Dirty air and water run through this part, down the back of a cleaning tool's grip and into a vacuum tube. Coordinates: x rearward, z up, tube axis at x = 96.

- Plain vacuum tubes, 32 or 35 mm outside and straight for 45 mm, push in from below at z = 6. No loose adapter.
- The body shells' rear edges run through (96, 57), (96, 150), (66.5, 203.3) and (73, 215.7).
- In front of the tube axis the shells end in a half-round cuff, centred on that axis, 34.6 mm inside and open below at z = 57. A spigot on this part fits into it.
- Two shell bosses, 5.8 mm across, run sideways at (89, 75.5) and (84.5, 157), and the halves leave a gap of 2.6 mm round them, centred on the seam.
- A clear cover is glued to the upper rim, from (80.5, 211.7) to (111, 151). A tray is glued to the front wall's top.
- A 15 mm wide trigger needs stops at x 75.5, z 197 to 201 (released) and x 91, z 83 to 86 (squeezed, 100 N).

Air path 150 mm² or more; 25 kPa vacuum; mild detergent. 50,000 a year.

Two tube sizes without an adapter call for two tapers in line: 35.6 to 34.3 mm, then 32.7 to 30.8 mm. The 35 mm tube wedges 12.5 mm in, and the 32 mm tube passes through to 40 mm. Friction holds and seals both.

Above the socket the passage is a D that uses only the rear half of the tube, because the trigger swings in front. Where the round socket meets the D, about 280 mm² stays open.

I mould it in ABS between two side halves, with separate cores for passage, socket and the pocket under the floor. The general wall is 2.2 mm. It grows to 4.1 mm at the end of the small taper, where sink marks may show.

Two lugs, 2.4 mm thick, slip round the shell bosses, so the shells' own screws hold the duct. The rim has a rebate for the cover's glue. Both trigger stops are moulded on.

The model, in FreeCAD:

```python
"""Duct."""

import FreeCAD as App
import Part
from FreeCAD import Vector
from math import atan, cos, degrees, hypot, radians, tan

WALL = 2.2
PLAY = 0.1
DRAFT = 0.6
TUBE_X = 96
TUBE_R = 19.5
CUFF_Z = 57
PUMP_Z = 195
BAND_TOP = (73, 22.2, 215.7)
BAND_REAR = (66.5, 22.6, 203.3)
ELBOW_REAR = (TUBE_X, TUBE_R, 150)
GROOVE_W = 0.9
GROOVE_DEPTH = 0.45
LUGS, LUG_T = [(89, 75.5), (84.5, 157)], 2.4  # screw bosses that pass through the duct's lugs
BOSS_D = 5.8
DUCT_FLOOR = [(88.3, 168.3), (75.3, 210), (67.5, 235)]
RIM, RIM_WALL, REBATE = [(80.5, 211.7), (111, 151), (130, 150)], 1.3, 2
BACK_X, BACK_R, FOOT_Z = 117, 11, 6
SOCKET = [(17.8, FOOT_Z), (17.15, 32), (16.35, 33), (15.4, 68)]  # taper seats for 35 and 32 mm vacuum tubes
TUBE_LINE = [(75, 25.2), (88.5, 33.8), (100.5, 46.3), (100.5, 96), (117, 113)]
PIVOT_X = 68.5
PIVOT_Z = 167
TRIGGER_W = 15
TRIGGER_BACK = 75.5
TRIGGER_HEEL = 70
TRIGGER_FOOT = 80.4
STROKE = 7
SWING = round(2 * degrees(atan(STROKE / 2 / (PUMP_Z - PIVOT_Z))), 2)


def facet(*corners):
    """The plane of a facet on the left side, looking outward."""
    a, b, c = (Vector(x, -y, z) for x, y, z in corners)
    normal = (b - a).cross(c - a).normalize()
    return a, normal if normal.y < 0 else normal * -1


def box(x0, x1, z0, z1):
    return [(x0, z0), (x1, z0), (x1, z1), (x0, z1)]


def beyond(a, b, t):
    """The point on the line from a through b, at t times their distance from a."""
    return (a[0] + t * (b[0] - a[0]), a[1] + t * (b[1] - a[1]))


DUCT_SIDE = facet(BAND_TOP, (TUBE_X, TUBE_R + 0.1, 150), (BACK_X, TUBE_R - 0.6, 150))
DUCT_BACK = facet((BACK_X, 0, 150), (BACK_X - 0.2, 10, 150), (BACK_X + 0.5, 0, PUMP_Z))
HUMP_FOOT = facet((114, 0, 128.5), (97, 0, 115.5), (97, 20, 116))

# where the shells and the rear cover meet the duct, as overlapping convex outlines
CUFF_OUTLINE = box(70, 130, 0, CUFF_Z)
TUBE_OUTLINE = [(TUBE_X, 0), (130, 0), RIM[2], beyond(RIM[2], RIM[1], (130 - TUBE_X) / 19)]
HUMP_OUTLINE = [
    BAND_TOP[::2],
    BAND_REAR[::2],
    beyond(BAND_REAR[::2], ELBOW_REAR[::2], 1.3),
    beyond(RIM[0], RIM[1], 1.3),
    RIM[0],
]


def side_wire(points, y=0):
    """A closed side outline at the given y."""
    corners = [Vector(x, y, z) for x, z in points]
    return Part.makePolygon(corners + corners[:1])


def both_sides(half):
    """A left half together with its mirror image."""
    return half.fuse(half.mirror(Vector(0, 0, 0), Vector(0, 1, 0)))


def prism(points, depth=46):
    """A side outline, drawn out from the centre plane to both sides."""
    return Part.Face(side_wire(points, depth)).extrude(Vector(0, -2 * depth, 0))


def tapered(points, depth, taper):
    """A convex side outline, counterclockwise, that narrows from the centre plane to both sides."""
    half = Part.makeBox(100, depth, 260, Vector(40, -depth, -10))
    for (x0, z0), (x1, z1) in zip(points, points[1:] + points[:1]):
        lean = hypot(x1 - x0, z1 - z0) * tan(radians(taper))
        outward = Vector(z1 - z0, -lean, x0 - x1)
        half = half.cut(Part.makeCylinder(300, 300, Vector(x0, 0, z0), outward))
    return both_sides(half)


def turned(*points):
    """A profile of radii and heights, turned about the tube's axis."""
    profile = Part.Face(side_wire([(TUBE_X + r, z) for r, z in points]))
    return profile.revolve(Vector(TUBE_X, 0, 0), Vector(0, 0, 1), 360)


def style_line(points):
    """The path of a styling groove, right through from side to side."""
    radius = 1
    corners = [Vector(x, 25, z) for x, z in points]
    edges = []
    start = corners[0]
    for a, b, c in zip(corners, corners[1:], corners[2:]):
        u = (b - a).normalize()
        v = (c - b).normalize()
        half_turn = u.getAngle(v) / 2
        trim = radius * tan(half_turn)
        middle = b + (v - u).normalize() * (radius / cos(half_turn) - radius)
        edges.append(Part.LineSegment(start, b - u * trim).toShape())
        edges.append(Part.Arc(b - u * trim, middle, b + v * trim).toShape())
        start = b + v * trim
    edges.append(Part.LineSegment(start, corners[-1]).toShape())
    outline = Part.Wire(edges).makeOffset2D(GROOVE_W / 2).Wires[0]
    return Part.Face(outline).extrude(Vector(0, -50, 0))


def hump(inset=0):
    """The square-shouldered upper part of the duct."""
    half = Part.makeBox(70, 30, 130, Vector(55, -30, 105))
    for origin, normal in (DUCT_SIDE, DUCT_BACK, HUMP_FOOT):
        half = half.cut(Part.makeCylinder(300, 300, origin - normal * inset, normal))
    shoulder = max(half.Edges, key=lambda edge: edge.CenterOfMass.x - edge.CenterOfMass.y)
    half = half.makeFillet(BACK_R - inset, [shoulder])
    return both_sides(half)


def above_rim():
    wire = side_wire([(60, 222.6), *RIM, (130, 240), (60, 240)], 46)
    outline = wire.makeOffset2D(REBATE, 2).Wires[0]
    return Part.Face(outline).extrude(Vector(0, -92, 0))


def duct_rooms():
    """The passage with the rear cover's rebate, the tube socket, and the pocket under the floor."""
    step = SOCKET[-1][1]
    inside = hump(WALL)
    bore = turned((0, step), (TUBE_R - WALL - 0.8, step), (TUBE_R - WALL, 150), (0, 150))
    floor = prism([(TUBE_X + 3, step), (TUBE_X + WALL, 150), *DUCT_FLOOR, (130, 235), (130, step)])
    passage = bore.fuse(inside).common(floor).fuse(hump(RIM_WALL).common(above_rim()))
    socket = turned((0, FOOT_Z), (SOCKET[0][0] + 0.6, FOOT_Z), (SOCKET[0][0], FOOT_Z + 1), *SOCKET[1:], (0, step))
    rest = [(TRIGGER_BACK + 0.05, PUMP_Z + 2), (TRIGGER_BACK + 0.05, PUMP_Z + 6.5)]  # the land on which the trigger's arm rests
    pocket = prism([(86.5, 165), (77.5, PUMP_Z), *rest, (73, 210), (50, 211), (50, 164)]).common(inside)
    return passage, socket, pocket


def make_duct():
    lid = SOCKET[-1][1] + WALL
    pivot = Vector(PIVOT_X, PIVOT_Z, 0)
    heel = Vector(TRIGGER_HEEL, TRIGGER_FOOT, 0)
    back = Vector(TRIGGER_BACK, 150, 0)
    rise = (back - heel).normalize()
    swing = App.Placement(pivot, App.Rotation(Vector(0, 0, 1), SWING))
    low, high = (
        tuple(swing.multVec(heel + rise * up + Vector(0.03, 0, 0) - pivot))[:2]
        for up in (0, 2.4)
    )

    duct = turned(
        (0, FOOT_Z), (19.7, FOOT_Z), (20.2, 7), (20.2, 13), (TUBE_R, 14.7), (TUBE_R, 150), (0, 150)
    ).fuse(hump())
    outline = (
        tapered(TUBE_OUTLINE, 30, 1)
        .fuse(tapered(CUFF_OUTLINE, 30, 1))
        .fuse(tapered(HUMP_OUTLINE, 30, 1))
    )
    duct = duct.common(outline)
    duct = duct.cut(style_line(TUBE_LINE).cut(turned(*box(0, TUBE_R - GROOVE_DEPTH, 0, 120))))

    # spigot in the shells' cuff
    spigot = turned(*box(0, TUBE_R - WALL - PLAY, 50, 75)).common(tapered(box(70, 110, 50, lid), 20, 1))
    duct = duct.fuse(spigot)

    # lugs
    for x, z in LUGS:
        lug = Part.makeBox(20.4, LUG_T, 12.4, Vector(x + 5 - 20.4 / 2, -LUG_T / 2, z - 1 - 12.4 / 2))
        lug = lug.makeFillet(1.5, [edge for edge in lug.Edges if edge.BoundBox.YLength > LUG_T / 2])
        hole = Part.makeCylinder(BOSS_D / 2 + 0.2, 2 * LUG_T, Vector(x, -LUG_T, z), Vector(0, 1, 0))
        duct = duct.fuse(lug.cut(hole))

    # stops the trigger's heel
    duct = duct.fuse(tapered([low, (TUBE_X + 1, low[1]), (TUBE_X + 1, high[1]), high], TRIGGER_W / 2, DRAFT))

    for room in duct_rooms():
        duct = duct.cut(room)
    return duct.removeSplitter()


result = make_duct()
Part.show(result)
```
